Where a kiosk's roof meets its front panel there is a horizontal seam, exposed to rain. The hood bolted over it needs a rear closure that also covers this seam.

Datum: the seam at mid-width, x to the side, z up.

- The hood's inside is an arch 467 mm wide, with its top at z = 48.5 and 23.5 mm shoulder radii. The closure is fixed in its rear edge.
- It lies flat against the roof's end plate above the seam and the front panel below it.
- The front panel has M4 threads at x = ±75 and ±223, z = −12.
- A cable gland stands out of the panel at x = −190, z = −21, 17.3 mm across its corners. It stays in place when the hood comes off.
- The black control sheet begins at z = −35; keep above it.
- Rain and sun. Quantity: 150 a year.

A flat plate does this, laser-cut from 1.5 mm galvanised DX51D and welded into the hood before powder coating. It fills the arch: 467 mm wide, 23.5 mm top corners, 70.5 mm high.

Its lower edge is at z = −22. That laps the seam by 22 mm, leaves room for the screws at z = −12, and stays 13 mm above the control sheet. Sealer between plate and panel closes the lap. The plate is sealed to the roof's end plate as well, or rain would enter at the hood's top edge and run down behind the plate into the seam.

The four screw openings are slots, 7 mm wide and 5 mm high. They take up the sideways scatter of a welded hood but fix its height.

A 20 mm wide notch rises 11 mm from the lower edge round the cable gland. It is open below, so the hood can be lifted away without disturbing the gland, and it clears the gland's corners by 1.3 mm.

The part in CadQuery (millimetres):

```python
"""Hood back. Welded into the hood's rear edge. Drawn flat: x is the brief's x, y is its z counted from the floor, with the seam at y = 1300, and z points out of the kiosk's front."""

import cadquery as cq

T = 1.5
WIDTH = 470
HEIGHT = 1300
CLEAR = 5
WIDE_CLEAR = 7
RIM = 20  # side of the square cut that makes the notch round the cable gland
ROOF_H = 50
SHOULDER = 25
TOP = HEIGHT + ROOF_H
HOOD_LAP = 72  # from the hood's top to the plate's lower edge, which is 22 below the seam
LAP_SCREWS = [(x, 1288) for x in (-223, -75, 75, 223)]  # 12 below the seam
LIGHT_GLAND = (-190, 1279)


def slots(at):
    """Cutters for screw slots through the plate, long across the cabinet."""
    return cq.Workplane("XY").pushPoints(at).slot2D(WIDE_CLEAR, CLEAR).extrude(T)


back = (
    cq.Workplane("XY", origin=(0, TOP - HOOD_LAP, 0))
    .box(WIDTH - 2 * T, HOOD_LAP - T, T, centered=(True, False, False))
    .edges("|Z and >Y")
    .fillet(SHOULDER - T)
    .cut(cq.Workplane("XY").center(*LIGHT_GLAND).rect(RIM, RIM).extrude(T))
    .cut(slots(LAP_SCREWS))
)

result = back
```
